Long grass winds round any bare shaft, so a fixed tube covers the mower's cross shaft. Your part fixes the end of that tube to the head's side plate.

All sizes are from the shaft's axis and the plate's inner face. The shaft is 30 mm and turns at 3,360 rpm. The tube is 40 mm outside and 34 mm inside, 98 mm long, and stands square to the plate on its inner side. On the outer side sits a flange bearing, 108 mm square, with four M10 bolts on an 83 mm square. Those bolts are 40 mm long, with their heads on the inside. They already pass the 5 mm plate, the 14 mm bearing flange, a 2 mm washer and an 11.4 mm lock nut.

It carries only the tube, under engine vibration. Quantity: 150 a year.

The bearing's four bolts already pass this spot, so I let them hold the tube as well. The part is a flat plate clamped between their heads and the side plate.

The bolts set its thickness. The parts listed use 32.4 mm of their 40, which leaves 7.6. A 6 mm plate fits and still lets the bolt stand 1.6 mm out of the nut, and it is thick enough to take the tube's weld.

The outline repeats the bearing's 108 mm square, so the centres of the four 11 mm holes lie 12.5 mm from the edge and the bolt heads sit fully on steel. The centre hole is 34 mm, flush with the tube's bore, and leaves 2 mm round the turning shaft. Laser-cut S235 suits a flat plate that has to be welded.

The model, in build123d:

```python
"""Shaft tube flange."""

from build123d import *

SIDES = (-1, 1)  # left, right
CLEAR = {3: 3.4, 4: 4.5, 5: 5.5, 6: 6.6, 8: 9, 10: 11, 12: 13, 16: 17, 20: 21}  # clearance holes
UCF_A = 108
UCF_E = 83
TUBE_D = 40
TUBE_FLANGE_T = 6


def square(pitch, centre=(0, 0)):
    return [(centre[0] + a * pitch / 2, centre[1] + b * pitch / 2) for a in SIDES for b in SIDES]


def holes(points, d):
    with Locations(*points):
        Circle(d / 2, mode=Mode.SUBTRACT)


with BuildPart() as flange:
    with BuildSketch():
        RectangleRounded(UCF_A, UCF_A, 12)
        holes([(0, 0)], TUBE_D - 6)
        holes(square(UCF_E), CLEAR[10])
    extrude(amount=TUBE_FLANGE_T)

result = flange.part
```
